We need the piece that holds a neck cushion on the back frame of a wearable arm support. Take the vertical spine axis as the datum, y toward the wearer, heights from the frame node's middle.

The node's top face is at +11 mm. A slot 12.4 mm wide and 2.5 mm deep crosses it fore and aft, with three M3 threads at y = -8, 0 and 8. The node's round boss ends at y = 15. A thin cover ends at y = 18, with an opening 12.6 mm wide in front of the boss.

The cushion curves round the neck; its back has a radius of about 145 mm and its rearmost point at y = 25. Two elastic cords, 22 mm either side of the middle, loop round cushion and plate. The only load is the wearer leaning back, which also tries to twist the piece. Sweat and workshop dust. 100 a year.

The cushion needs a curved backing and the node offers a narrow slot, so the piece is a bowed plate with a tab. The plate is 144 mm wide, 22 mm high and 4.5 mm thick. Its front has a radius of 145.5 mm and starts at y = 25, so the cushion lies against it along its length.

The tab is 18 mm wide and 2.5 mm thick, and lies flush in the node's slot, which has to be widened for it. Three countersunk holes take M3 screws. Alone, so thin a tab would bend when the plate is pushed back below it. A full-height block therefore reaches through the cover's opening to 0.3 mm from the boss, and widens to 30 mm in front of the cover.

The block does not help when the wearer leans on one end. The plate then turns about the spine axis, and the block's flat face passes round the boss without bearing on it. The block's wide part meets the cover after about 1 degree, but so thin a cover is not there to carry load, so the tab must take that moment alone. A head's weight, 50 N, at 60 mm from the middle gives 3 N m. A 12 mm tab, which would suit the slot of 12.4 mm, has a section modulus of 56 mm³ at the front screw, so the stress would be 53 MPa, and printed PETG yields at about 45 to 50 MPa. Tab and block are therefore 18 mm wide; the section modulus is 132 mm³ and the stress 23 MPa. The node's designer is asked to widen the slot to 18.4 mm, and the cover's designer to widen the opening to 18.6 mm; the depth of the slot and the three threads stay. In front of the cover the block is no wider than 30 mm, which keeps it clear of the cords.

At 100 a year a mould does not pay, so it is printed, in PETG, which bends further than ABS before it cracks. Plate and tab share one top face; printed with that face down, the tab needs no support.

The model, in CadQuery:

```python
"""Neck plate."""

import cadquery as cq

NODE_HALF = 11
NODE_BOSS = 30
COVER_FRONT = 18
NECK_Y, NECK_R, NECK_HALF, NECK_T, NECK_TAB_W, NECK_TAB_T = 20.5, 150, 72, 4.5, 18, 2.5  # the tab alone holds the plate when the wearer leans on one end
NECK_KEY_W = 30  # of the block in front of the cover, between the cords
NECK_SCREWS = [(0, y) for y in (-8, 0, 8)]


def both_sides(half):
    return half + [(-x, y) for x, y in reversed(half)]


plate = cq.Workplane("XZ").rect(2 * NECK_HALF, 2 * NODE_HALF).extrude(-60).edges("|Y").fillet(7)
ring = (
    cq.Workplane("XY", origin=(0, NECK_Y + NECK_R, 0))
    .circle(NECK_R)
    .circle(NECK_R - NECK_T)
    .extrude(50, both=True)
)
plate = plate.intersect(ring)

tab = (
    cq.Workplane("XY", origin=(0, -13, NODE_HALF - NECK_TAB_T))
    .box(NECK_TAB_W, NECK_Y + 1.5 + 13, NECK_TAB_T, centered=(True, False, False))
    .edges("|Z and <Y")
    .fillet(3)
)

key = [
    (NECK_TAB_W / 2, NODE_BOSS / 2 + 0.3),
    (NECK_TAB_W / 2, COVER_FRONT + 0.3),
    (NECK_KEY_W / 2, COVER_FRONT + 0.3),
    (NECK_KEY_W / 2, NECK_Y + 2),
]  # meets the boss when the plate tips back below the tab
block = cq.Workplane("XY").polyline(both_sides(key)).close().extrude(NODE_HALF, both=True)

result = (
    plate.union(block)
    .union(tab)
    .faces(">Z")
    .workplane(origin=(0, 0, NODE_HALF))
    .pushPoints(NECK_SCREWS)
    .cskHole(2 * 1.7, 2 * 3.36, 90)
)
```
